- Lower half of a computer mouse's case; carries the inner parts and slides on the desk. 300,000 a year, cheap.
- Datum: nose tip at desk level; x back, y across, z up, in mm.
- Upper half: 90 × 55 outline; seam at z 8 (nose), 22 (x 47), 9 (tail). Hold down its toe: 8.5 wide, x 4.4–9.3, top at z 9.5. Its boss ends at x 77, z 15, for a 2.2 screw from below. Ahead of x 33 its edge is two keys, 1.2 above the seam; a full press sinks them 1.3 at the nose. Behind them a rebate, 1.1 high and from 1.15 inside the outline, takes a lip.
- Board: underside z 5.9, 2 mm holes at (12.5, ±15.5) and (67, ±13). Its rear rests on the lens.
- Lens: flange 22 × 14 centred at x 51, underside z 2.4; light passes at x 44–57.
- Axle: 3.2 across at x 21.5, z 16.5; dips 0.6 at y −4.7.
- Cable sleeve: neck 4.2 at z 4.4, collar 7.2 wide behind x 2.6; pull 20 N.
- Four feet, 15 × 5 × 0.5.

One moulding has to locate lens, board, axle and cable, so I make it an ABS tub with 1.6 mm walls and draw all its features along z.

Two hooks grip the toe. Their barbs are 0.8 mm deep with a ramp that pulls down and a square 0.3 mm ledge that locks. Bending in strains them by about 1.5 × 1.2 × 0.8 / 8² = 2.2%. Windows in the floor below let the mould form the barbs without slides.

The lens seat is raised to z 2.4, with 0.15 mm play round the flange. The rear board posts stand 0.25 mm low, so the board can rest on the lens. Tapered pegs find the board's holes.

The axle's post has a slot 3.5 mm wide, with its floor 1.1 mm under the axle, so the dip of 0.6 mm stays free. The nose has an upward-open notch and a flat inner face, which takes the collar's pull. The feet sit in recesses 0.2 mm deep and stand 0.3 mm proud.

The part in CadQuery (millimetres):

```python
"""Base."""

import math
import cadquery as cq

RIM = [(0, 0, 5, 1.5), (1, 10.5, 5, 2), (4, 18, 5.2, 2.5), (10, 23.5, 5.6, 3.5), (20, 26.5, 6.1, 4), (32, 27.5, 6.4, 4.5), (44, 27.5, 6.2, 4.5),
       (56, 27, 5.4, 4), (68, 25.5, 4.4, 3.5), (78, 22, 3.7, 3.5), (85, 17, 3.5, 4), (89, 9, 3.7, 5), (90, 0, 3.8, 5.5)]
SEAM = [(-3, 7.2), (15, 12), (32, 18), (47, 21.8), (62, 19), (76, 13), (93, 8)]  # x, height of the seam
SOLE = 0.3  # underside over the desk
WALL = 1.6
FLOOR = SOLE + WALL
DRAFT, ROOT = 0.6, 0.4  # ROOT: radius of inside corners
SLOPE = math.tan(math.radians(DRAFT))
SEAM_GAP = 0.1  # each side of the seam
PLAY, RUN, SLACK = 0.15, 0.2, 0.25  # clearance each side of a fit, of a guide, and at a shoulder
GATE_X, GATE_D, DIMPLE_D, DIMPLE_H = 28.5, 2.4, 6, 1  # the sprue is clipped in a dimple of the sole
LIP_IN, LIP_T, LIP_H = 1.3, 0.95, 1.1  # stepped lip behind the keys
GAP = 0.3
KEY_BACK, KEY_R = 39.2, 65  # the arc that parts the keys from the palm
LAND, RIM_DROP = 0.3, 0.6  # under the keys the rim falls away behind its outer edge
HEEL_X = 32.6
TOE_W = 8.5
TOE_T = 2
HOOK_X, HOOK_L, HOOK_T, BARB = 6.9, 2.6, 1.2, 0.8
LEDGE = 0.3  # square catch at each barb's tip, which keeps the nose shut when the cable is pulled upward
BARB_SLOPE, HOOK_SET = 40, 0.2  # the ramps behind the ledges draw the toe down; how far the toe spreads each hook
PEG_HOLE = 2
SCREW_X = 77
SCREW_Z = 15
WELL_D = 5.6
BOARD_Z, BOARD_T = 5.9, 1.6
BOARD_TOP = BOARD_Z + BOARD_T
BARB_Z = BOARD_TOP + TOE_T + (BARB - LEDGE - HOOK_SET) * math.tan(math.radians(BARB_SLOPE))
BOARD_PEGS = [(x, s * y) for x, y in ((12.5, 15.5), (67, 13)) for s in (-1, 1)]
BOARD_CLAMPS = [(HEEL_X, -4.5), (HEEL_X, 4.5)]
OPTIC_X, LENS_Z = 47, 2.4  # optical axis; the lens's reference plane over the desk
FLANGE_X = 4
FLANGE_L = 22
FLANGE_W = 14
LENS_GATE_W = 3  # edge gate at the flange's rear end
GLIDE_L, GLIDE_W, GLIDE_T = 15, 5, 0.5
GLIDES = [(x, s * y, s * turn) for x, y, turn in ((14.5, 16.5, 20), (74.5, 15, -30)) for s in (-1, 1)]  # along the sole's corners
WHEEL_X = 21.5
WHEEL_Z = 16.5
AXLE_D = 3.2
GUIDE_Y = -4.7
GUIDE_L = 9
GUIDE_T = 1.3
GUIDE_DROP = 1.1
CABLE_Z = 4.4
NECK_W, NOSE_T, COLLAR_W, COLLAR_END = 4.2, 2.6, 7.2, 6.4


def profile(rows):
    """A size as a smooth function of x."""
    line = cq.Edge.makeSpline([cq.Vector(x, z) for x, z in rows], parameters=[x for x, z in rows])
    return lambda x: line.positionAt(x, mode="parameter").y


seam = profile(SEAM)


def rim(k, inset):
    """Point k of the outline, moved inward."""
    ahead, behind = (cq.Vector(*RIM[i][:2]) for i in (min(k + 1, len(RIM) - 1), max(k - 1, 0)))
    along = (ahead - behind).normalized() if RIM[k][1] else cq.Vector(0, -1 if k else 1)
    return cq.Vector(*RIM[k][:2]) + cq.Vector(along.y, -along.x) * inset


def ring(half):
    """A closed curve through points of the right half and their mirror images."""
    points = [*half, *(cq.Vector(p.x, -p.y, p.z) for p in half[-2:0:-1])]
    return cq.Wire.assembleEdges([cq.Edge.makeSpline(points, periodic=True, parameters=list(range(len(points) + 1)))])


def sides(rings, ruled=False):
    """The faces lofted through rings, without the flat ends."""
    return [f for f in cq.Solid.makeLoft(rings, ruled).Faces() if f.geomType() != "PLANE"]


def skin(rows, z):
    """A solid lofted through rings, and carried on straight from the first to the height z."""
    rings, end = [ring(row) for row in rows], ring([cq.Vector(p.x, p.y, z) for p in rows[0]])
    ends = [cq.Face.makeFromWires(rings[-1]), cq.Face.makeFromWires(end)]
    shell = cq.Shell.makeShell([*sides(rings), *sides([rings[0], end], True), *ends])
    return cq.Workplane(obj=cq.Solid.makeSolid(shell))


def tub(inset=0, ledge=0):
    """The base's form, from the seam round the bilge to the sole; ledge thickens the wall under the lip."""
    def point(k, angle, last=math.radians(80)):
        x, _, _, tuck = RIM[k]
        down, turn = math.sin(math.radians(angle)) / math.sin(last), (1 - math.cos(math.radians(angle))) / (1 - math.cos(last))
        drop = (seam(x) + 0.5 - SOLE - inset) * down
        return rim(k, inset + drop / 20 + tuck * turn + ledge * (1 - down) * (x > WHEEL_X)) + cq.Vector(0, 0, seam(x) + 0.5 - drop)

    return skin([[point(k, a) for k in range(len(RIM))] for a in (0, 14, 28, 42, 55, 68, 80)], 45)


def below(lift):
    """All that lies under the seam, lifted by so much."""
    return (
        cq.Workplane("XZ")
        .spline([(x, z + lift) for x, z in SEAM], parameters=[x for x, z in SEAM])
        .lineTo(130, SEAM[-1][1] + lift)
        .lineTo(130, -30)
        .lineTo(-40, -30)
        .lineTo(-40, SEAM[0][1] + lift)
        .close()
        .extrude(60, both=True)
    )


def plan(inset):
    """The outline, moved inward and drawn up through the whole height."""
    outline = ring([rim(k, inset) + cq.Vector(0, 0, -2) for k in range(len(RIM))])
    return cq.Workplane(obj=cq.Solid.extrudeLinear(cq.Face.makeFromWires(outline), cq.Vector(0, 0, 44)))


def cone(r1, r2, height, x, y, z):
    """An upright cone on the point x, y, z."""
    return cq.Workplane(obj=cq.Solid.makeCone(r1, r2, height, cq.Vector(x, y, z), cq.Vector(0, 0, 1)))


def key_zone(grow):
    """All that lies before the gap behind the keys; the gap opens upward with the draft."""
    flare = math.copysign(22 * SLOPE, grow)
    return cone(KEY_R + grow - flare, KEY_R + grow + flare, 44, KEY_BACK - KEY_R, 0, -2)


def hook_windows():
    """Openings in the floor, through which the mould forms the barbs' ramps and ledges, and a blade frees them."""
    ramp, fall = TOE_W / 2 - BARB + LEDGE, 2 * math.tan(math.radians(BARB_SLOPE))
    ramps = (
        cq.Workplane("YZ", origin=(HOOK_X, 0, 0))
        .polyline([(-ramp, BARB_Z), (-ramp - 2, BARB_Z - fall), (-ramp - 2, -3), (ramp + 2, -3), (ramp + 2, BARB_Z - fall), (ramp, BARB_Z)])
        .close()
        .extrude(HOOK_L, both=True)
    )
    return (
        cq.Workplane("XY", origin=(0, 0, BARB_Z + 0.5 - 12))
        .pushPoints([(HOOK_X, s * (TOE_W / 2 + PLAY - 0.6)) for s in (-1, 1)])
        .rect(HOOK_L + 0.2 + 24 * SLOPE, 1.2 + 24 * SLOPE)
        .extrude(12, taper=DRAFT)
        .intersect(ramps)
    )


def key_room():
    """What the keys' edges sink into at the end of a click."""
    rims = [seam(x) - SEAM_GAP for x, *_ in RIM]
    rows = [[rim(k, LAND - 1) + cq.Vector(0, 0, z + 1) for k, z in enumerate(rims)],
            [rim(k, LAND + z - BOARD_Z) + cq.Vector(0, 0, BOARD_Z) for k, z in enumerate(rims)]]
    return skin(rows, 45).intersect(key_zone(-GAP)).cut(below(-SEAM_GAP - RIM_DROP))


def notch(x):
    """The seat of the strain relief's neck, out to x."""
    r = NECK_W / 2 + 0.05
    length = NOSE_T + PLAY - x
    return (
        cq.Workplane("YZ", origin=(x, 0, CABLE_Z))
        .circle(r)
        .extrude(length)
        .polyline([(-r, 0), (r, 0), (r + 6 * SLOPE, 6), (-r - 6 * SLOPE, 6)])
        .close()
        .extrude(length)
    )


def screw_well():
    return cone(WELL_D / 2 + 0.25, WELL_D / 2, SCREW_Z - 0.5, SCREW_X, 0, -1)


base = (
    tub()
    .cut(tub(WALL, LIP_IN + LIP_T + PLAY - WALL))
    .intersect(below(-SEAM_GAP).cut(key_room()))
)
lip = plan(LIP_IN).cut(plan(LIP_IN + LIP_T)).cut(key_zone(1.5)).intersect(below(LIP_H)).cut(below(-0.7))
base = base.union(lip)

for x, y in BOARD_PEGS + BOARD_CLAMPS:  # the board lies on the two front posts and, by its sensor, on the lens; the others are lower and only catch an overload
    base = base.union(cone(1.6, 1.5, BOARD_Z - FLOOR + 0.5 - SLACK * (x > WHEEL_X), x, y, FLOOR - 0.5))
base = base.union(cone(WELL_D / 2 + 1.5, WELL_D / 2 + 1.25, SCREW_Z - FLOOR + 0.5, SCREW_X, 0, FLOOR - 0.5))

# snap hooks
hooks = (
    cq.Workplane("XY", origin=(0, 0, FLOOR - 0.5))
    .pushPoints([(HOOK_X, s * (TOE_W + PLAY + HOOK_T - BARB) / 2) for s in (-1, 1)])
    .rect(HOOK_L, PLAY + HOOK_T + BARB + 0.2)
    .extrude(BARB_Z + 2.4 - FLOOR, taper=DRAFT)
    .faces(">Z")
    .edges("<X")
    .chamfer(0.7)  # room for the keys' noses
)
base = base.union(hooks)

# the feet of the posts and the outer feet of the hooks
base = (
    base.edges()
    .filter(lambda e: abs(e.Center().z - FLOOR) < 0.1
            and (e.geomType() == "CIRCLE" or (e.geomType() == "LINE" and abs(e.Center().y) > TOE_W / 2 + 1)))
    .fillet(ROOT)
)

for x, y in BOARD_PEGS:  # pegs, which pilot the board before the axle enters its guide
    base = base.union(cone(PEG_HOLE / 2 - PLAY, PEG_HOLE / 4, 4.2, x, y, BOARD_Z - SLACK))

# gate dimple
base = (
    base.union(cone(DIMPLE_D / 2 + WALL, DIMPLE_D / 2, WALL + DIMPLE_H, GATE_X, 0, SOLE))
    .cut(cone(DIMPLE_D / 2, DIMPLE_D / 2 - DIMPLE_H / 2, DIMPLE_H, GATE_X, 0, SOLE))
    .union(cone(GATE_D / 2 - 0.03, GATE_D / 2, DIMPLE_H, GATE_X, 0, SOLE))  # the stub at its longest
)

# lens seat
seat = (
    cq.Workplane("XY", origin=(OPTIC_X + FLANGE_X, 0, FLOOR))
    .rect(FLANGE_L + 2.4, FLANGE_W + 2.4)
    .extrude(LENS_Z + 1 - FLOOR)
    .edges("|Z")
    .fillet(2)
)
flange = (
    cq.Workplane("XY", origin=(OPTIC_X + FLANGE_X, 0, LENS_Z))
    .rect(FLANGE_L + 2 * PLAY, FLANGE_W + 2 * PLAY)
    .extrude(2)
    .edges("|Z")
    .fillet(1)
)
# gap in the seat's rim for the stub of the lens's gate
gate_gap = (
    cq.Workplane("XY", origin=(OPTIC_X + FLANGE_X + FLANGE_L / 2, 0, FLOOR))
    .box(2, LENS_GATE_W + 2, 2, centered=(False, True, False))
)
# optical window
window = cq.Workplane("XY", origin=(OPTIC_X + 3.5, 0, 0)).slot2D(13, 5.6).extrude(LENS_Z)
base = base.union(seat).cut(flange).cut(gate_gap).cut(window)

# axle guide
axle_slot = (
    cq.Workplane("XY", origin=(WHEEL_X, GUIDE_Y, WHEEL_Z - AXLE_D / 2 - GUIDE_DROP))
    .box(AXLE_D + 2 * PLAY, 3, 6, centered=(True, True, False))
)
guide = (
    cq.Workplane("XY", origin=(WHEEL_X, GUIDE_Y, FLOOR))
    .rect(GUIDE_L, GUIDE_T + 0.2)
    .extrude(WHEEL_Z + 2 - FLOOR, taper=DRAFT)
    .cut(axle_slot)
    .edges(cq.selectors.BoxSelector((WHEEL_X - 2, GUIDE_Y - 1, WHEEL_Z + 1.9), (WHEEL_X + 2, GUIDE_Y + 1, WHEEL_Z + 2.1)))
    .chamfer(0.7)  # lead-in
)
base = base.union(guide)

base = base.cut(screw_well())
base = base.cut(cq.Workplane("XY", origin=(SCREW_X, 0, SCREW_Z - 2)).circle(1.25).extrude(4))

# flat seat for the strain relief's collar
collar_seat = (
    cq.Workplane("XY", origin=(NOSE_T - 0.65, 0, FLOOR + 0.5))
    .rect(1.3, COLLAR_W + 1)
    .extrude(BOARD_TOP - FLOOR - 0.5 - RIM_DROP, taper=DRAFT)
)
# the collar's pocket in the bilge, open upward
pocket_l, pocket_h = COLLAR_END - NOSE_T + 0.2, BOARD_TOP - FLOOR - PLAY
pocket = (
    cq.Workplane(cq.Plane((NOSE_T + pocket_l / 2, 0, BOARD_TOP), (1, 0, 0), (0, 0, -1)))
    .rect(pocket_l + 2 * pocket_h * SLOPE, COLLAR_W + 2 * PLAY + 2 * pocket_h * SLOPE)
    .extrude(pocket_h, taper=DRAFT)
)
base = base.union(collar_seat).cut(pocket).cut(notch(-1)).cut(hook_windows())

# the hooks' lead-in, 30 degrees
wide = TOE_W / 2 - BARB + 1
narrow = wide - 1.8 / math.tan(math.radians(60))
lead_in = (
    cq.Workplane("YZ", origin=(HOOK_X, 0, BARB_Z + 0.2))
    .polyline([(-narrow, 0), (narrow, 0), (wide, 1.8), (-wide, 1.8)])
    .close()
    .extrude(HOOK_L, both=True)
)
base = base.cut(lead_in)

for x, y, turn in GLIDES:  # recesses for the glides
    base = base.cut(cq.Workplane("XY", origin=(x, y, 0)).slot2D(GLIDE_L + 2 * RUN, GLIDE_W + 2 * RUN, turn).extrude(GLIDE_T))

result = base
```
